This plate carries the outer ends of one track's axles and its sprocket shaft. It comes off whenever a track is changed. The datum is the rear axle; x runs forward, z up.

- M12 axle bolts at x 0, 282, 564 and 846, all at z 0. The last axle must slide 40 mm back and 12 mm forward.
- Sprocket shaft at (158, 190), in a flange bearing on the inner face: four M10 bolts at 49.5 mm radius, straight above, below, ahead and behind.
- M12 spacer posts at (336, 144) and (672, 61).
- A tensioner's lug on the outer face, at x 656 to 668, z ±20.

The plate stands within the track's width. The track's inner face runs 60 mm below the axles, and round the sprocket at 85.5 mm radius.

Loads: 1.2 kN up at any axle, 4 kN at the bearing. Mud and stones. 400 a year.

One flat plate puts every centre in a single laser cut, so the shaft and axles line up without machining. I use 5 mm S355.

The outline is a triangle that stays inside the track: 22 mm above the lower run and about 8 mm inside the track at the sprocket. Three axle holes are 13 mm. The front one is a slot 65 mm long, which gives the 52 mm of travel. A 45 mm hole lies opposite the shaft's end.

A large window and an 80 mm sight hole take out weight above the axles. The lower strip is shallowest under the sight hole, at 70 mm. With 1.2 kN midway between two axles it sees 1,200 × 282 / 4 over 4,080 mm³, or 21 MPa, so there is plenty in hand for stones. The window starts 42 mm above the axle line, which leaves solid plate behind the tensioner's lug.

The part in build123d (millimetres):

```python
"""Outer track plate. x runs forward, z up from the ground; the rear axle, the brief's datum, is at x -16, z 84."""

import math
from build123d import *

PLATE = 5
CLEAR = {3: 3.4, 4: 4.5, 5: 5.5, 6: 6.6, 8: 9, 10: 11, 12: 13}  # ISO 273 holes
SHAFT_D = 25
CARCASS = 16
TREAD = 8
WHEEL_D = 120
WHEEL_Z, WHEEL_STEP, REAR_WHEEL_X = WHEEL_D / 2 + CARCASS + TREAD, 282, -16
WHEEL_XS = [REAR_WHEEL_X + k * WHEEL_STEP for k in range(4)]
SPROCKET = (142, 274)
FRAME_POSTS = [(320, 228), (656, 145)]
OUTER_PLATE = [(-85, 46, 34), (860, 46, 30), (860, 112, 30), (330, 272), (125, 368, 66)]
OUTER_WINDOW = [(232, 126, 12), (610, 126, 6), (560, 160, 20), (330, 198, 20), (232, 212, 12)]
SIGHT_HOLE, SIGHT_D = (170, 156), 80
TAKE_UP = (-40, 12)  # the front axle slides back to free the track, and forward to tighten it
UCF = {  # bore: flange, bolt spacing, flange thickness, housing height, whole height, insert, inner ring, its length
    25: (95, 70, 14, 27, 35.8, 52, 33.7, 34.1),
    30: (108, 83, 14, 31, 40.2, 62, 39.7, 38.1),
}


def toward(point, length, degrees):
    return (point[0] + length * math.cos(math.radians(degrees)), point[1] + length * math.sin(math.radians(degrees)))


def ring_of(centre, d, count=4, start=45):
    return [toward(centre, d / 2, start + 360 * k / count) for k in range(count)]


def bolt_square(centre, bore, start=45):
    """The four holes of a UCF bearing unit."""
    return ring_of(centre, UCF[bore][1] * math.sqrt(2), 4, start)


def outline(corners):
    """A face from corners (u, v) or (u, v, radius)."""
    spots, runs = [Vector(*c[:2]) for c in corners], []
    for k, corner in enumerate(corners):
        here, r = spots[k], corner[2] if len(corner) > 2 else 0
        back, on = (spots[k - 1] - here).normalized(), (spots[(k + 1) % len(spots)] - here).normalized()
        half = math.radians(back.get_angle(on)) / 2
        reach = r / math.tan(half)
        runs.append([here + back * reach, here + (back + on).normalized() * (r / math.sin(half) - r), here + on * reach] if r else [here])
    edges = []
    for run, following in zip(runs, runs[1:] + runs[:1]):
        edges += [Edge.make_three_point_arc(*run)] if len(run) == 3 else []
        edges += [Edge.make_line(run[-1], following[0])] if (run[-1] - following[0]).length > 1e-6 else []
    face = Face(Wire(edges))
    return face if face.normal_at().Z > 0 else -face


def pierce(points, d):
    with Locations(*points):
        Circle(d / 2, mode=Mode.SUBTRACT)


def slot(points, length, d, rotation=0):
    with Locations(*points):
        SlotOverall(length, d, rotation=rotation, mode=Mode.SUBTRACT)


BEARING_HOLE = 45


def axle_holes():
    pierce([(x, WHEEL_Z) for x in WHEEL_XS[:3]], CLEAR[12])
    slot([(WHEEL_XS[3] + sum(TAKE_UP) / 2, WHEEL_Z)], TAKE_UP[1] - TAKE_UP[0] + CLEAR[12], CLEAR[12])


with BuildPart() as plate:
    with BuildSketch(Plane.XZ):
        add(outline(OUTER_PLATE))
        add(outline(OUTER_WINDOW), mode=Mode.SUBTRACT)
        axle_holes()
        pierce([SIGHT_HOLE], SIGHT_D)
        pierce([SPROCKET], BEARING_HOLE)
        pierce(bolt_square(SPROCKET, SHAFT_D, 0), CLEAR[10])
        pierce(FRAME_POSTS, CLEAR[12])
    extrude(amount=PLATE / 2, both=True)

result = plate.part
```
